In a motor's connection ring, two coil ends 180 degrees apart must be joined for 8.1 A, with peaks of 27 A. All twelve coil starts, bare wires of 1.2 mm, stand on a circle of 57.8 mm radius every 30 degrees; other conductors fill the ring inside 48.2 mm, its rim is at 65 mm, and one more conductor crosses 2.4 mm above the floor and needs 1.5 mm of clearance. Three such pieces, turned by 120 degrees from one another and belonging to different phases, share that floor without touching, and 30,000 are needed a year.

Three half circles turned by 120 degrees overlap for 60 degrees at each end. I make that possible with one shape that changes track. It runs inside the coil starts at a radius of 52 mm for its first 66 degrees, crosses their circle between the wires at 60 and 90 degrees, and finishes outside at 62.2 mm. Wherever two overlap, one is inside and the other outside, so all lie flat in a single layer.

The piece is stamped from copper and tinned for soldering. The 2.4 mm of height less 1.5 mm of clearance allows 0.9 mm, so the sheet is 0.8 mm. At 2 mm width the section is 1.6 mm², or 5.1 A/mm² at 8.1 A.

The eyes are 3.4 mm across with 1.6 mm holes, which leave 0.2 mm round the wire for solder.

The model, in CadQuery:

```python
"""Jumper."""

from math import atan2, cos, degrees, dist, radians, sin
import cadquery as cq

START_R = 57.8
STRIP_T = 0.8
STRIP_W = 2
EYE_D, EYE_HOLE = 3.4, 1.6
INNER_TRACK = 52
OUTER_TRACK = 62.2
JUMPER_TURNS = (66, 84)  # angles between which a jumper changes track


def polar(r, angle):
    """A point at an angle from the top, turning counterclockwise."""
    return -r * sin(radians(angle)), r * cos(radians(angle))


def straight(start, end):
    """A straight piece of strip with round ends."""
    (x0, y0), (x1, y1) = start, end
    return (
        cq.Workplane("XY")
        .pushPoints([((x0 + x1) / 2, (y0 + y1) / 2)])
        .slot2D(dist(start, end) + STRIP_W, STRIP_W, degrees(atan2(y1 - y0, x1 - x0)))
        .extrude(STRIP_T)
    )


def arc(r, a0, a1):
    """A curved piece of strip with round ends, from angle a0 up to a1."""
    w = STRIP_W / 2
    mid = (a0 + a1) / 2
    (x0, y0), (x1, y1) = polar(r, a0), polar(r, a1)
    (dx0, dy0), (dx1, dy1) = polar(w, a0 - 90), polar(w, a1 + 90)
    return (
        cq.Workplane("XY")
        .moveTo(*polar(r + w, a0))
        .threePointArc(polar(r + w, mid), polar(r + w, a1))
        .threePointArc((x1 + dx1, y1 + dy1), polar(r - w, a1))
        .threePointArc(polar(r - w, mid), polar(r - w, a0))
        .threePointArc((x0 + dx0, y0 + dy0), polar(r + w, a0))
        .close()
        .extrude(STRIP_T)
    )


def conductor(run, eyes):
    """A flat conductor along a run of (radius, angle): arcs where the radius stays, straights where it changes; eyes: (radius, angle)."""
    points = [polar(*eye) for eye in eyes]
    copper = cq.Workplane("XY").pushPoints(points).circle(EYE_D / 2).extrude(STRIP_T)
    for (r0, a0), (r1, a1) in zip(run, run[1:]):
        if r0 == r1:
            copper = copper.union(arc(r0, a0, a1))
        else:
            copper = copper.union(straight(polar(r0, a0), polar(r1, a1)))
    return (
        copper.faces(">Z")
        .workplane(origin=(0, 0, 0))
        .pushPoints(points)
        .hole(EYE_HOLE)
    )


JUMPER = ([(START_R, 0), (INNER_TRACK, 0), (INNER_TRACK, JUMPER_TURNS[0]), (OUTER_TRACK, JUMPER_TURNS[1]), (OUTER_TRACK, 180), (START_R, 180)],
          [(START_R, a) for a in (0, 180)])


result = conductor(*JUMPER)
```
